- Holds the status light across the end wall of a small farm robot and shields it from knocks.
- The light is a soft, sealed LED strip, 17.9 mm high, 18 deep and 484 long, with a 3 mm cap at each end. It is glued in and must stand about 5 mm proud to be seen from the side. Its 4 mm lead comes out at the top, 230 mm left of the middle as seen from outside, and 16 mm from the wall.
- The wall is 2 mm steel with M4 clinch nuts at the middle and 220 mm to either side, 183 mm above the ground. The button heads are 2.2 mm high and must not press on the strip.
- Free height on the wall: from 170 to 199 mm above the ground.
- Wet grass, mud and washing down. One per robot, 40 a year.

A soft strip of constant section wants a straight trough, and that is sold as a profile. The channel is 6063-T6, 22 high, 20 deep and 2 mm thick, sawn to 490 mm and anodised black. That length is the strip plus its two caps.

Inside, 18 mm of height leaves the strip 0.1 mm. The depth follows from the screws: 2 mm of back and 5 mm of space keep the strip well clear of the 2.2 mm heads. The strip then starts at 7 mm and ends at 25, 5 mm in front of the channel's edges.

Three 4.5 mm holes in the back and a slot in the upper side are the only other work. An unbroken side would leave the lead no way out. The slot is 5 mm wide and 6.5 mm deep from the front edge, with a round end, milled and deburred before anodising. Its end is centred 16 mm from the wall, as the lead is, and leaves that 0.5 mm all round. The lead then slides in with the strip, and the glue fills the slot round it. The screws are covered once the strip is glued in, so the channel goes onto the wall first.

The model, in CadQuery:

```python
"""Light channel. The origin is at the middle of its back, on the wall and 183 mm above the ground: x runs across the wall, y up, z outward."""

import cadquery as cq

BAR_L = 490
BAR_SCREW_XS = (-220, 0, 220)
CLEAR = {2: 2.4, 2.5: 2.9, 3: 3.4, 4: 4.5, 5: 5.5, 6: 6.6, 8: 9}

CHANNEL = (22, 20, 2)
LEAD_X, LEAD_SLOT = -230, (5, 6.5)  # where the light's lead comes out at the top; the slot's width, and its depth from the front edge


def make_light_channel():
    high, deep, wall = CHANNEL
    inside = (
        cq.Workplane("XY", origin=(0, 0, wall))
        .box(BAR_L, high - 2 * wall, deep - wall, centered=(True, True, False))
    )
    screw_holes = (
        cq.Workplane("XY")
        .pushPoints([(x, 0) for x in BAR_SCREW_XS])
        .circle(CLEAR[4] / 2)
        .extrude(wall)
    )
    lead_slot = (
        cq.Workplane("XZ", origin=(LEAD_X, high / 2, deep))  # the upper side; half of this slot lies in front of the channel
        .slot2D(2 * LEAD_SLOT[1], LEAD_SLOT[0], 90)
        .extrude(wall)
    )
    return (
        cq.Workplane("XY")
        .box(BAR_L, high, deep, centered=(True, True, False))
        .cut(inside)
        .cut(screw_holes)
        .cut(lead_slot)
    )


result = make_light_channel()
```
